Front lamp cover for a toy car, orange and lit from below. One design must serve both sides, which makes 200,000 a year.

Datum: x forward from mid-car, z up from the ground, y from the lens's own centreline.
- Pocket in the bonnet: x 35 to 68.3, 11.2 mm wide, corner radius 3.8, all measured at z 56.5, just above the bonnet. Its walls close in by 1° toward the floor. Its floor slopes from z 54.2 at x 35 to z 47 at x 69.
- Two Ø2.15 mm holes on the centreline, at x 41.8 and 63.5, come out underneath at z 50.2 and z 46. There is free space below them.
- A 3 mm LED stands at x 50, 2 mm toward the middle of the car, with its tip at z 53.4.
- The light should look spread out, not like a single point.
- Small fingers mustn't be able to pull it off.

Because the LED is offset to opposite sides on the left and right lamps, the lens is symmetrical about its centreline and hollow enough for either. The cavity is 7.8 mm wide, which leaves about 0.3 mm beside the LED, and its roof is 1.3 mm above the tip.

It is injection moulded in orange polycarbonate, which is clear, tough and can be heat-staked. The outside is 29.2 × 10.4 mm, so it drops into the pocket with about 0.3 to 0.5 mm at each flank. The front end is closest, with 0.14 mm at its foot. Behind the lens 3.8 mm of the pocket stays open; the rear end rests on the floor there, and a peg holds it 3 mm further in. Twelve saw-tooth ribs, 0.7 mm high, run across the top and break up the light. Behind them the wall is 1.3 mm.

The cavity stops short of both ends, so the two 2 mm pegs grow from solid plastic. They are moulded long, pass through the bonnet and are melted into heads 3.4 mm wide. Nothing can be undone from outside. The base slopes like the pocket's floor, and the mould parts along it.

The model, in build123d:

```python
"""Lens. Saw-tooth ribs across a hollow cap; its two pegs are heat-staked under the bonnet. They are drawn with their heads; staked = False gives them as moulded."""

from build123d import *

DRAFT = 1.0
SEAM_Z = 33.5
DECK_Z = 55.5
SPINE_TOP = 61
LENS_W = 10.4
LENS_X = (38.8, 68)
LENS_CREST = ((38.8, 55.3), (44, 56.3), (50, 56.7), (58, 55), (68, 51))
LENS_RIBS, LENS_RIB_H, LENS_WALL = 12, 0.7, 1.3
LENS_FLOOR = ((35, 54.2), (69, 47))
LENS_PEGS, LENS_PEG_D, STAKE_HEAD = ((41.8, 50.2), (63.5, 46)), 2, (3.4, 0.8)  # x, lower end of its hole
CUT = Mode.SUBTRACT


def between(rows, x):
    """The value at x on the straight lines through rows of (x, value)."""
    (x0, v0), (x1, v1) = next(((a, b) for a, b in zip(rows, rows[1:]) if x <= b[0]), rows[-2:])
    return v0 + (v1 - v0) * (x - x0) / (x1 - x0)


def outline(points, radius=0, rounded=None):
    """A polygon; its corners, or those listed in rounded, take the radius."""
    area = sum(a[0] * b[1] - a[1] * b[0] for a, b in zip(points, [*points[1:], points[0]]))
    with BuildSketch() as sketch:
        Polygon(*(points if area > 0 else points[::-1]), align=None)
        if radius:
            fillet([sketch.vertices().sort_by_distance(p)[0] for p in rounded or points], radius)
    return sketch.sketch


def discs(d, *places):
    with BuildSketch() as sketch:
        with Locations(*places or [(0, 0)]):
            Circle(d / 2)
    return sketch.sketch


def slabs(length, width, *places, radius=0, turn=0):
    with BuildSketch() as sketch:
        with Locations(*places or [(0, 0)]):
            if radius:
                RectangleRounded(length, width, radius, rotation=turn)
            else:
                Rectangle(length, width, rotation=turn)
    return sketch.sketch


def patch(xs, ys, radius=0):
    return slabs(abs(xs[1] - xs[0]), abs(ys[1] - ys[0]), (sum(xs) / 2, sum(ys) / 2), radius=radius)


def rise(sketch, start, end, draft=DRAFT, mode=Mode.ADD):
    """Extrudes a plan from height start to end and drafts its sides, so that it narrows on the way."""
    root = Plane((0, 0, start), z_dir=(0, 0, end - start))
    solids = [Solid.extrude(face.moved(Pos(Z=start)), (0, 0, end - start)) for face in (sketch if isinstance(sketch, list) else sketch.faces())]
    add([s.draft([f for f in s.faces() if abs(f.normal_at().Z) < 0.5], root, draft) if draft else s for s in solids], mode=mode)


def across(sketch, start, end, mode=Mode.ADD):
    """Extrudes a side view (x, z) from y = start to end."""
    extrude(Plane.XZ.offset(-start) * sketch, amount=end - start, dir=(0, 1, 0), mode=mode)


def lens_plan(by):
    return patch((LENS_X[0] - by, LENS_X[1] + by), (-LENS_W / 2 - by, LENS_W / 2 + by), 3.5 + by)


def above_lens_floor(lower=0.0):
    xs = (LENS_FLOOR[0][0] - 20, LENS_FLOOR[1][0] + 20)
    return outline([*[(x, between(LENS_FLOOR, x) - lower) for x in xs], (xs[1], 2 * DECK_Z), (xs[0], 2 * DECK_Z)])


def lens_room():
    crest = [(x, z - LENS_RIB_H - LENS_WALL) for x, z in LENS_CREST]
    with BuildPart() as part:
        rise(patch((LENS_PEGS[0][0] + 2.2, LENS_PEGS[1][0] - 2.2), (LENS_WALL - LENS_W / 2, LENS_W / 2 - LENS_WALL), 1.5), LENS_FLOOR[1][1], SPINE_TOP, DRAFT)
        across(outline([*crest, (crest[-1][0], SEAM_Z), (crest[0][0], SEAM_Z)]), -LENS_W, LENS_W, Mode.INTERSECT)
    return part.part


staked = True

pitch, teeth = (LENS_X[1] - LENS_X[0]) / LENS_RIBS, []
for x in (LENS_X[0] + k * pitch for k in range(LENS_RIBS)):
    teeth += [(x, between(LENS_CREST, x) - LENS_RIB_H), (x + 0.7 * pitch, between(LENS_CREST, x + 0.7 * pitch))]
head_d, head_h = STAKE_HEAD
with BuildPart() as part:
    rise(lens_plan(0), LENS_FLOOR[1][1], SPINE_TOP, DRAFT)
    across(above_lens_floor(), -LENS_W, LENS_W, Mode.INTERSECT)
    across(outline([*teeth, (LENS_X[1], LENS_CREST[-1][1] - LENS_RIB_H), (LENS_X[1], SEAM_Z), (LENS_X[0], SEAM_Z)]), -LENS_W, LENS_W, Mode.INTERSECT)
    add(lens_room(), mode=CUT)
    for x, z in LENS_PEGS:
        rise(discs(LENS_PEG_D, (x, 0)), between(LENS_FLOOR, x) + 0.5, z if staked else z - head_h * (head_d / LENS_PEG_D) ** 2, 0)
        if staked:
            rise(discs(head_d, (x, 0)), z, z - head_h, 0)

result = part.part
```
